Design the glossy front cover of a small toy drone, which also has to pass a finger's press to the power switch. Heights are from the floor, x and y from the drone's middle. The cover lies on two upright walls, inner faces about 8.1 mm either side of the middle, whose tops rise from 25.5 at x -31 to 31.2 at x -7.2. There a fixed band begins, with a lip that runs 1 mm back and has its underside at 31.15. In front the cover hangs over a nose wall at x -41.6, down to 20.3, and leaves room for a lamp window 6 wide and 1.6 high that stands on that level. The nose's side walls, inner faces 8.2 either side of the middle, run back to x -36.2 and also end under the cover. The switch is at (-17, 0), top at 21.1, and needs 1.6 N over 0.25 mm. A circuit board has its top at 19.6; through it, at (-28, 0), a 1.4 mm tapping screw stands up 3.3 mm. 200,000 are needed a year.

A separate button would add a part and a fitting step, so the cover's own 1 mm ABS wall does the job. A keyhole slot 0.55 wide frees a 5 mm pad on a neck 2.3 wide and 4.5 long. A stem reaches down to 0.2 above the switch, so it moves 0.45 in all, 6 from the neck's middle: 0.075 rad. Over the 4.5 mm neck that strains the skin about 0.075 x 0.5 / 4.5 = 0.8% on average. But the finger presses 4.5 from the neck's middle and 6.7 from its root, so the root takes 0.8 x 6.7 / 4.5 = 1.2%, and the switch's push adds some 0.1%: still to be tested. A neck only 2.5 long would turn 0.09 rad and average 1.8%, but its root would take 1.8 x 4.7 / 3.5 = 2.4%, about where ABS yields, and the button could sag or crack in use.

The rear end needs no screw. A tongue 8 wide reaches 1.7 beyond the edge, under the band. One 3 mm boss takes the screw and stands on the board itself, which keeps the stem's gap independent of the frame's height. Ribs centre the cover between the walls, and a notch in the front lip clears the window.

It is injection moulded in a polished cavity and gated on the hidden tongue, so no gate mark shows. A 1 mm skin hides only 0.6 or so behind it: ribs 1 thick, or a round stem 1.6 thick at its root, would leave sink marks on the visible face. So the ribs are 0.6 thick, with their outer faces 7.9 from the middle to centre the cover, and the stem is a cross of 0.6 ribs. The boss's wall has to be 1.1 to hold the screw, so the skin has a groove 0.3 deep round the boss's foot, except on the side toward the neck. There the neck's root lies only 1.2 from the boss, and skin 0.7 thick could strain 1 / 0.7² = 2 times as much. The tongue's root (1.2) stays thick too, since the whole cover fills through it; the gate next to it packs it well, but may not prevent all sink. The melt also parts round the slot and meets again ahead of it. A hot mould keeps that weld line faint; the first mouldings must show whether it and any sink left at the boss, at the tongue or where the stem's ribs cross can pass.

The part in FreeCAD (millimetres):

```python
"""Flat canopy."""

import math
import FreeCAD as App
import Part
from FreeCAD import Vector

DRAFT = 0.6
ABS_WALL = 1
RIB_T = 0.6  # thicker ribs would leave sink marks on the visible face
PLAY = 0.15  # between moulded pieces
ROOT_R = 0.4  # at the root of the screw boss
DECK_Z = 24.7
TUB_HALF = 13
BAND = [(-7.2, 32.3, 1.1), (-0.1, 32.9, 0.6)]  # x, height at the edge, crown
FLAT_HALF = 8.8
FLAT = [(-7.3, 32.2), (-41.1, 24.1), (-42.7, 21.9), (-42.8, 20.3)]  # its outer line, as (x, z)
FLAT_SLOPE = (FLAT[0][1] - FLAT[1][1]) / (FLAT[0][0] - FLAT[1][0])
BUTTON_X, BUTTON_D, BUTTON_SLOT = -18.5, 5, 0.55
BUTTON_ROOT, BUTTON_NECK = -25.2, 2.3  # the neck is 4.5 long, since one of 2.5 would yield at its root
STEM_W = 1.6  # across the stem's ribs, at their root
WINDOW_W, WINDOW_Z0, WINDOW_Z1 = 6, 20.3, 21.9
ARCH_X0 = 0
ARCH_TOP_X = 16
ARCH_TOP_Z = 34.5
ARCH_RADII = (78, 30)
TONGUE_HALF, TONGUE_L = 4, 1.7  # the tongue under the band: half its width, and its reach
BOARD_Z, BOARD_T = 18.8, 0.8
BOARD_TOP = BOARD_Z + BOARD_T
SWITCH_X = -17
SWITCH_H = 1.5
STEM_GAP = 0.2  # the canopy's boss stands on the board, so this gap strays only by the switch (0.1), its solder (0.03) and the stem (0.05)
PILOT_D = 1.1
BOSS_D = 3
GROOVE_W, GROOVE_DEPTH, GROOVE_END = 0.8, 0.3, 0.5  # round the boss's foot; it ends this far behind the boss's middle, clear of the neck
NOSE_TOWER = (-28, 0, BOARD_Z)


def tan(degrees):
    return math.tan(math.radians(degrees))


def oblong(x0, x1, y0, y1):
    """Corners of a rectangle."""
    return [(x0, y0), (x1, y0), (x1, y1), (x0, y1)]


def drafted(x0, x1, half, z0, z1, angle=DRAFT):
    """A block that has this outline at z0, so wide to each side, and narrows toward z1, above or below."""
    height = abs(z1 - z0)
    d = height * tan(angle)
    block = Part.makeWedge(x0, 0, -half, -half + d, x0 + d, x1, height, half, half - d, x1 - d)
    block.rotate(Vector(0, 0, 0), Vector(1, 0, 0), 90 if z1 > z0 else -90)
    block.translate(Vector(0, 0, z0))
    return block


def across(points, half):
    """A body of one (x, z) profile, so wide to each side."""
    corners = [Vector(x, -half, z) for x, z in points]
    return Part.Face(Part.makePolygon(corners + corners[:1])).extrude(Vector(0, 2 * half, 0))


def pin(d, root, tip, angle=DRAFT):
    """A boss that hangs from its root: d across at its tip, and thicker toward its root."""
    return Part.makeCone(d / 2, d / 2 + (root - tip) * tan(angle), root - tip, Vector(0, 0, tip))


def pilot_hole(mouth, depth, d=PILOT_D):
    """Blind hole for a tapping screw, with a lead-in; it runs up from its mouth."""
    r = d / 2 + 0.02
    lead_in = Part.makeCone(r + 0.25, r, 0.3, Vector(0, 0, mouth))
    return lead_in.fuse(Part.makeCone(r, r - depth * tan(DRAFT), depth - 0.3, Vector(0, 0, mouth + 0.3)))


def boss_root(part, x, y, d, z0, z1):
    """The edges where a boss of about this diameter meets its wall, between two heights."""
    def on_boss(point):
        return abs(math.hypot(point.x - x, point.y - y) - d / 2 - 0.1) < 0.15 and z0 < point.z < z1

    return [edge for edge in part.Edges if all(on_boss(p) for p in edge.discretize(8))]


FLAT_DROP = ABS_WALL * math.hypot(1, FLAT_SLOPE)  # the flat canopy's thickness, taken upright
LIP_IN = FLAT[3][0] + ABS_WALL + 0.1


def flat_top(x):
    return FLAT[0][1] + FLAT_SLOPE * (x - FLAT[0][0])


def flat_under(x):
    return flat_top(x) - FLAT_DROP


FLAT_INSIDE = [(LIP_IN, FLAT[3][1]), (LIP_IN + 0.1, 21.6), (-40.5, flat_under(-40.5)), (FLAT[0][0], flat_under(FLAT[0][0]))]


def arch_height(x, depth):
    """Height of the line that runs so deep under the edge of the drone's arched rear cover, which meets the band's far side."""
    r = ARCH_RADII[x > ARCH_TOP_X]
    return ARCH_TOP_Z - r + math.sqrt((r - depth) ** 2 - (x - ARCH_TOP_X) ** 2)


BAND_LIPS = [flat_under(BAND[0][0]) - 0.05, arch_height(ARCH_X0, 0) - ABS_WALL - 0.1]  # undersides of the band's two lips


def keyhole(grow, root, height=10):
    """The button's pad and neck, grown by so much, as a prism up from the deck."""
    half = BUTTON_NECK / 2 + grow
    pad = Part.makeCylinder(BUTTON_D / 2 + grow, height, Vector(BUTTON_X, 0, DECK_Z))
    neck = Part.makeBox(BUTTON_X - root, 2 * half, height, Vector(root, -half, DECK_Z))
    shape = pad.fuse(neck).removeSplitter()
    corners = [e for e in shape.Edges if abs(e.Length - height) < 0.01 and e.BoundBox.ZLength > height - 0.01
               and root + 0.5 < e.CenterOfMass.x < BUTTON_X - 1 and abs(e.CenterOfMass.y) > 0.5]
    return shape.makeFillet(1.2 - grow, corners)


def boss_groove(x, y):
    """Thins the skin round the foot of the screw boss, except on the side toward the neck."""
    r, base, top = BOSS_D / 2 + 0.1, DECK_Z - 1, flat_top(x) + 1
    foot = Vector(x, y, DECK_Z)
    groove = Part.makeCylinder(r + GROOVE_W, top - DECK_Z, foot).cut(Part.makeCylinder(r, top - DECK_Z, foot))
    groove = groove.common(across([(x - 4, base), (x + 4, base), (x + 4, flat_under(x + 4) + GROOVE_DEPTH), (x - 4, flat_under(x - 4) + GROOVE_DEPTH)], TUB_HALF))
    roof = max(groove.Faces, key=lambda f: f.CenterOfMass.z)
    groove = groove.makeFillet(ROOT_R / 2, roof.Edges)
    return groove.common(across(oblong(x - 4, x + GROOVE_END, base, top), TUB_HALF))


STEM_Z = BOARD_TOP + SWITCH_H + STEM_GAP
TONGUE_TOPS = [z - 0.05 for z in BAND_LIPS]
TONGUE_FOOT = TONGUE_TOPS[0] - ABS_WALL - 0.2  # underside of the flat canopy's tongue

rear, tongue_top = FLAT[0][0], TONGUE_TOPS[0]
canopy = across(FLAT + FLAT_INSIDE, TUB_HALF)
canopy = canopy.common(drafted(FLAT[3][0] - 1, 0, FLAT_HALF + 0.05, FLAT[3][1], FLAT[0][1] + 1))
canopy = canopy.makeFillet(0.4, [e for e in canopy.Edges if any(math.dist((e.CenterOfMass.x, e.CenterOfMass.z), p) < 0.01 for p in FLAT[1:3])])
canopy = canopy.makeChamfer(0.25, [e for e in canopy.Edges if abs(e.CenterOfMass.y) > FLAT_HALF - 0.2
                                   and abs(e.CenterOfMass.z - flat_top(e.CenterOfMass.x)) < 0.01 and e.Length > 10])
canopy = canopy.cut(across(oblong(FLAT[3][0] - 1, LIP_IN + 1.2, WINDOW_Z0 - 1, WINDOW_Z1 + PLAY), WINDOW_W / 2 + PLAY))

# the button: a tongue that a keyhole slot cuts free
slot = keyhole(BUTTON_SLOT, BUTTON_ROOT).cut(keyhole(0, BUTTON_ROOT - 1))
slot = slot.makeFillet(BUTTON_SLOT / 2 - 0.02, [e for e in slot.Edges if e.BoundBox.XMax < BUTTON_ROOT + 0.01 and e.BoundBox.ZLength > 5])
canopy = canopy.cut(slot)

added = []
for w, l in ((STEM_W / 2, RIB_T / 2), (RIB_T / 2, STEM_W / 2)):  # its stem, a cross of ribs
    added.append(drafted(SWITCH_X - w, SWITCH_X + w, l, flat_under(SWITCH_X) + 0.3, STEM_Z))

# tongue, guide ribs and screw boss
added.append(across([(rear - 1.2, flat_under(rear - 1.2) + 0.3), (rear - 1.1, TONGUE_FOOT), (rear + TONGUE_L, TONGUE_FOOT), (rear + TONGUE_L, tongue_top - 0.3),
                     (rear + TONGUE_L - 0.5, tongue_top), (rear, tongue_top), (rear, flat_under(rear) + 0.3)], TONGUE_HALF))
for x in (-36, -13):
    rib = across([(x - 2, flat_under(x - 2) + 0.3), (x - 1.8, flat_under(x - 1.8) - 1), (x + 1.8, flat_under(x + 1.8) - 1), (x + 2, flat_under(x + 2) + 0.3)], RIB_T / 2)
    for y in (7.6, -7.6):
        added.append(rib.translated(Vector(0, y, 0)))
x, y, _ = NOSE_TOWER
added.append(pin(BOSS_D, flat_top(x) - 0.5, BOARD_TOP).translated(Vector(x, y, 0)))
canopy = canopy.multiFuse(added).removeSplitter()
canopy = canopy.cut(pilot_hole(BOARD_TOP, flat_under(x) - BOARD_TOP).translated(Vector(x, y, 0)))
canopy = canopy.makeFillet(ROOT_R, boss_root(canopy, x, y, BOSS_D + 0.1, DECK_Z, FLAT[0][1]))
canopy = canopy.cut(boss_groove(x, y))

result = canopy.removeSplitter()
Part.show(result)
```
